A long plastic rail holds a conveyor chain down. Five M5 screws clamp it, each with about 3 kN, between a 1.5 mm steel guard on top and a 3 mm aluminium flange underneath. Both sheets have 6.2 mm holes. The plastic is 19 mm thick there and would creep under the screws until they were loose.

Design the part that goes round each screw inside the plastic and takes this load. The hole in the plastic will be bored to suit, but its axis is only 7 mm from the plastic's edge. Some chain oil gets in. We fit 200 a year, dropped in by hand.

The screw's force should pass from sheet to sheet through metal. A piece of tube exactly as long as the plastic is thick, 19 mm, does this: the rail is held, and it cannot be crushed.

Tube of 8 mm with a 1 mm wall is a stock size. Its 6 mm bore passes the M5 screw with room for small errors along the rail. Outside, it leaves about 3 mm of plastic to the edge.

At 3 kN the wall of 22 mm² carries 136 MPa, and the ring that bears on the sheets round their 6.2 mm holes about 150 MPa. Both are below the yield of 304, and the aluminium flange bears it too.

Stainless tube needs no plating, which would be awkward inside so small a bore. It is sawn and then tumbled, so that the ends sit flat.

The part in FreeCAD (millimetres):

```python
"""Keeper sleeve."""

import FreeCAD as App
import Part
from FreeCAD import Vector

GUIDE_FOOT = 376
KEEPER = [(GUIDE_FOOT, 639), (395, 639), (395, 658), (350, 658), (350, 652), (GUIDE_FOOT, 652)]
KEEPER_SLEEVE = (8, 1, KEEPER[2][1] - KEEPER[0][1])  # takes the screw's load off the plastic; tube: diameter, wall, length


def tube(d, wall, length):
    outside = Part.makeCylinder(d / 2, length)
    bore = Part.makeCylinder(d / 2 - wall, length)
    return outside.cut(bore)


def make_keeper_sleeve():
    return tube(*KEEPER_SLEEVE)


result = make_keeper_sleeve()
Part.show(result)
```
